This cover closes a gait trainer's right hip housing on the user's side; the hip leans on it with 100 N. From the hip axis, y is rearward, z up, u outward from the machine's middle; angles run from y toward z. The housing wall ends at u 228, its outline the hull of circles: radius 109 at (0, 0), 100 at (91, -9), 76 at (142, 85). Stay beyond u 180. M4 screws enter from the user's side at (106, -97), (164, -60) and (188, 131). Two 10 mm pins for the waist belt come through at (-9, 65) and (75, 43), from shoulders at u 198 that can bear load; a 3 mm harness strap runs between that belt and the cover. Leg rods at u 209.5 to 224.5 swing out between 172° and 313°. Inside the housing a guard turns with them about the hip axis, out to radius 103, at u 203 to 227. Encoder brackets, 24 wide, run at 25° from (0, 0) and (112, 0), 18 to 54 from those points; they start at u 196.5 and must never be touched. One per machine, 100 a year.

The cover must stay off the encoders while a hip presses on it. A plain shell would be soft in the middle, so I stiffen the face and prop it.

It is a dish of powder-printed PA12, painted, 3 mm thick, with its face at u 190 and an 18 mm edge radius toward the user. That leaves 3.5 mm from the face's inside to the brackets. Ribs 3 mm thick, at 24 mm pitch, rise to u 198. They would hit the brackets, so each bracket gets a framed bay without ribs.

Two 22 mm bosses end at u 198 and rest on the pins' shoulders, which pass the hip's push to the structure behind. Their holes are 10.8 mm.

The screw posts are counterbored 8.5 mm from the user's side, with 4 mm left under the heads. The rods' opening starts at u 206, 3.5 mm clear of them.

The part in FreeCAD (millimetres):

```python
"""Right inner cover.

x runs rearward and y up, with the hip axis at (54, 847). The left cover is drawn first, with z = u; mirrored to the right, z = -u.
"""

from math import acos, atan2, cos, degrees, hypot, radians, sin

import FreeCAD as App
import Part
from FreeCAD import Vector

HIP_Y, HIP_Z = 54, 847
LOBES = [((HIP_Y, HIP_Z), 109), ((145, 838), 100), ((196, 932), 76)]  # the outline is their hull
BAND_U = 228
INNER_U = 190
SHELL_T = 3
INNER_EDGE = 18
RIB_U, RIB_PITCH, RIB_COUNT = 198, 24, (12, 9)  # inside the inner cover
COVER_SCREWS = ((0, 144), (1, -80), (1, -35), (2, 45))  # lobe and direction; the first holds the housing wall and is not in this cover
COVER_SCREW_IN = 11
BOSS_D = 12
COVER_HOLE = 4.8
COVER_SINK = 8.5
ROD_SLOT = (172, 313)  # directions from the hip between which the rods leave; its ends stay 25 clear of them
GUARD_R = 103
BELT_POST_AT = (75, 43)
BELT_LIFT = 4
BELT_BOSS = 22
BELT_PIN = 10
CRANK_Y = 166  # axis of the knee reducer, level with the hip
ENCODER_DIR = 25
BRACKET_W = 24
BRACKET_SPAN = (18, 52, 68)
REACH_AT = (-9, 65)
ROD_U = 217
UP = Vector(0, 0, 1)


def polar(r, angle, centre=(0, 0)):
    return centre[0] + r * cos(radians(angle)), centre[1] + r * sin(radians(angle))


def plus(a, b):
    return a[0] + b[0], a[1] + b[1]


AXES = [(HIP_Y, HIP_Z), (CRANK_Y, HIP_Z)]
COVER_POSTS = [polar(LOBES[k][1] - COVER_SCREW_IN, a, LOBES[k][0]) for k, a in COVER_SCREWS]
BELT_POSTS = [plus(AXES[0], at) for at in (REACH_AT, BELT_POST_AT)]  # the waist belt's two pins


def arc(centre, r, start, end):
    return Part.makeCircle(r, Vector(*centre, 0), UP, start, end)


def line(a, b):
    return Part.makeLine(Vector(*a, 0), Vector(*b, 0))


def tangent(a, b):
    """Direction of the outward normal of the line that touches circles a and b, going round anticlockwise."""
    (p, r), (q, s) = a, b
    return degrees(atan2(q[1] - p[1], q[0] - p[0]) - acos((r - s) / hypot(q[0] - p[0], q[1] - p[1])))


def hull(circles):
    """The outline round circles that are listed anticlockwise."""
    ways = [tangent(a, b) for a, b in zip(circles, circles[1:] + circles[:1])]
    edges = []
    for k, (centre, r) in enumerate(circles):
        edges.append(arc(centre, r, ways[k - 1], ways[k - 1] + (ways[k] - ways[k - 1]) % 360))
        after, s = circles[(k + 1) % len(circles)]
        edges.append(line(polar(r, ways[k], centre), polar(s, ways[k], after)))
    return Part.Face(Part.Wire(edges))


def egg(inset=0):
    return hull([(centre, r - inset) for centre, r in LOBES])


def sector(centre, inner, outer, start, end):
    return Part.Face(Part.Wire([
        arc(centre, inner, start, end),
        line(polar(inner, end, centre), polar(outer, end, centre)),
        arc(centre, outer, start, end),
        line(polar(outer, start, centre), polar(inner, start, centre)),
    ]))


def block(length, width, start, end, at, angle=0, x=None):
    """An upright block, turned about z and moved to a point; x is its low side before that, or it is centred."""
    low = -length / 2 if x is None else x
    box = Part.makeBox(length, width, end - start, Vector(low, -width / 2, start))
    return box.rotated(Vector(0, 0, 0), UP, angle).translated(Vector(*at, 0))


def posts(start, end, first=0):
    """The screw posts, each tied to the wall by a web."""
    parts = []
    for at, (lobe, way) in zip(COVER_POSTS[first:], COVER_SCREWS[first:]):
        parts.append(Part.makeCylinder(BOSS_D / 2, end - start, Vector(*at, start)))
        parts.append(block(COVER_SCREW_IN - SHELL_T / 2, SHELL_T, start, end, at, way, x=0))
    return parts[0].multiFuse(parts[1:]).removeSplitter()


def dish(rim, face, edge, inset=0):
    """The housing's form from a rim to a face with a round edge."""
    low = face + inset
    form = egg(inset).translated(Vector(0, 0, low)).extrude(Vector(0, 0, rim - low))
    return form.makeFillet(edge - inset, [e for e in form.Edges if abs(e.CenterOfMass.z - low) < 0.01])


def rib_grid(start, end):
    """A grid, with a frame round each encoder bracket."""
    brackets = [polar(sum(BRACKET_SPAN[:2]) / 2, ENCODER_DIR, axis) for axis in AXES]
    room = BRACKET_SPAN[1] - BRACKET_SPAN[0] + 8, BRACKET_W + 4
    x, y = HIP_Y + 2.5 * RIB_PITCH, HIP_Z + RIB_PITCH
    bars = []
    for i in range(RIB_COUNT[0]):
        bars.append(block(SHELL_T, 400, start, end, (x + (i - (RIB_COUNT[0] - 1) / 2) * RIB_PITCH, y)))
    for i in range(RIB_COUNT[1]):
        bars.append(block(400, SHELL_T, start, end, (x, y + (i - (RIB_COUNT[1] - 1) / 2) * RIB_PITCH)))
    for at in brackets:
        bars.append(block(room[0] + 2 * SHELL_T, room[1] + 2 * SHELL_T, start, end, at, ENCODER_DIR))
    grid = bars[0].multiFuse(bars[1:]).removeSplitter()
    for at in brackets:
        grid = grid.cut(block(*room, start - 1, end + 1, at, ENCODER_DIR))
    return grid


def make_left_inner_cover():
    """The user's hip leans on it: it is ribbed, and its bosses bear on the shoulders of the waist belt's two pins."""
    cover = dish(BAND_U, INNER_U, INNER_EDGE).cut(dish(BAND_U, INNER_U, INNER_EDGE, SHELL_T))
    fence = sector(AXES[0], GUARD_R + 2, 200, ROD_SLOT[1] - 1, ROD_SLOT[1] + 2)
    fence = fence.translated(Vector(0, 0, INNER_U)).extrude(Vector(0, 0, BAND_U - INNER_U))
    room = dish(BAND_U, INNER_U, INNER_EDGE, 1)
    for rib in (posts(INNER_U, BAND_U, first=1), fence, rib_grid(INNER_U, RIB_U)):
        cover = cover.fuse(rib.common(room)).removeSplitter()
    for at in COVER_POSTS[1:]:
        cover = cover.cut(Part.makeCylinder(COVER_SINK / 2, BAND_U - INNER_U - 4, Vector(*at, INNER_U)))
        cover = cover.cut(Part.makeCylinder(COVER_HOLE / 2, BAND_U - INNER_U + 2, Vector(*at, INNER_U - 1)))
    for at in BELT_POSTS:
        low = INNER_U - BELT_LIFT
        cover = cover.fuse(Part.makeCylinder(BELT_BOSS / 2, RIB_U - low, Vector(*at, low))).removeSplitter()
        cover = cover.cut(Part.makeCylinder(BELT_PIN / 2 + 0.4, BAND_U - low + 2, Vector(*at, low - 1)))
    # way out for the rods
    corners = [AXES[0], *[polar(200, a, AXES[0]) for a in (ROD_SLOT[0], sum(ROD_SLOT) / 2 - 20, ROD_SLOT[1])]]
    outline = Part.makePolygon([Vector(*at, 2 * ROD_U - BAND_U) for at in corners + corners[:1]])
    cover = cover.cut(Part.Face(outline).extrude(Vector(0, 0, BAND_U - INNER_U)))
    return cover.removeSplitter()


left = make_left_inner_cover()

result = left.mirror(Vector(0, 0, 0), UP)
Part.show(result)
```
